- Job: trip two inductive switches, one at each end of a lift's 60 mm stroke. The part travels with the lift.
- Datum: the underside of the moving carrier with the lift down, on the switches' common vertical line, in the plane 2 mm in front of their faces.
- Switches: M12, on a fixed bracket, facing the part, centred 89 mm and 19 mm below the datum. Slots let each be set up to 2 mm higher or lower. The lower must be on with the lift down and the upper with it up, and neither in between.
- They need steel, covering at least half their face.
- The carrier has two M4 threads, 16 mm behind the plane, at 2 mm to one side of the line and 12 mm to the other.
- The lift can overrun by 2 mm at both ends.
- 400 a year, in a greasy, enclosed space.

One target must meet a low switch at the bottom and a high one at the top, yet pass nothing in between. So only a 10 mm high foot stands on the switches' line, from 79 to 89 mm below the carrier.

With the lift down, the foot's lower edge is level with the lower switch's centre. After 60 mm of lift, its upper edge is level with the upper switch's centre. Either way it covers just half the face, with nothing to spare, so each switch is set in its slot at assembly to make up for errors in the bend and the brackets. A 2 mm overrun moves it only 2 mm, so the switch stays on.

The stem above the foot is 10 mm wide and set aside. It passes 3 mm beside the 12 mm switch faces. The full width returns only 11 mm below the carrier, above the upper switch.

Inductive switches see steel best, so the flag is 2 mm DC01, laser-cut and zinc-plated. A single bend makes the flange for the two M4 screws.

The part in CadQuery (millimetres):

```python
"""Lift flag."""

import cadquery as cq

CARRIER_Z = 201
FLAG_FOOT = (112, 122)  # its lower and upper edge
LIMIT_Y = -62
FLAG_X, FLAG_SCREWS = -134, ((-118, -50), (-118, -64))
BRACKET_T = 2
CLEAR = {3: 3.4, 4: 4.5, 5: 5.5, 6: 6.6, 8: 9}


def make_lift_flag():
    """Only its foot passes before the two limit switches. Drawn in its place in the vehicle with the lift down:
    the brief's datum lies at x = -134, y = -62, z = 201, z is up, and the switches face +x."""
    inner_x, inner_z = FLAG_X + BRACKET_T, CARRIER_Z - BRACKET_T
    flag = (
        cq.Workplane("XZ", origin=(0, LIMIT_Y + 19, 0))
        .polyline([
            (FLAG_X + 24, CARRIER_Z), (FLAG_X, CARRIER_Z), (FLAG_X, FLAG_FOOT[0]),
            (inner_x, FLAG_FOOT[0]), (inner_x, inner_z), (FLAG_X + 24, inner_z),
        ])
        .close()
        .extrude(28)
        .edges(cq.selectors.NearestToPointSelector((FLAG_X, LIMIT_Y + 5, CARRIER_Z)))
        .fillet(2 * BRACKET_T)
        .edges(cq.selectors.NearestToPointSelector((inner_x, LIMIT_Y + 5, inner_z)))
        .fillet(BRACKET_T)
    )
    notch = (
        cq.Workplane("XY", origin=(FLAG_X, LIMIT_Y - 10, FLAG_FOOT[1]))
        .box(BRACKET_T, 19, CARRIER_Z - 11 - FLAG_FOOT[1], centered=False)
        .edges("|X and >Y")
        .fillet(3)
    )
    screws = (
        cq.Workplane("XY", origin=(0, 0, CARRIER_Z))
        .pushPoints(FLAG_SCREWS)
        .circle(CLEAR[4] / 2)
        .extrude(-BRACKET_T)
    )
    return flag.cut(notch).cut(screws)


result = make_lift_flag()
```
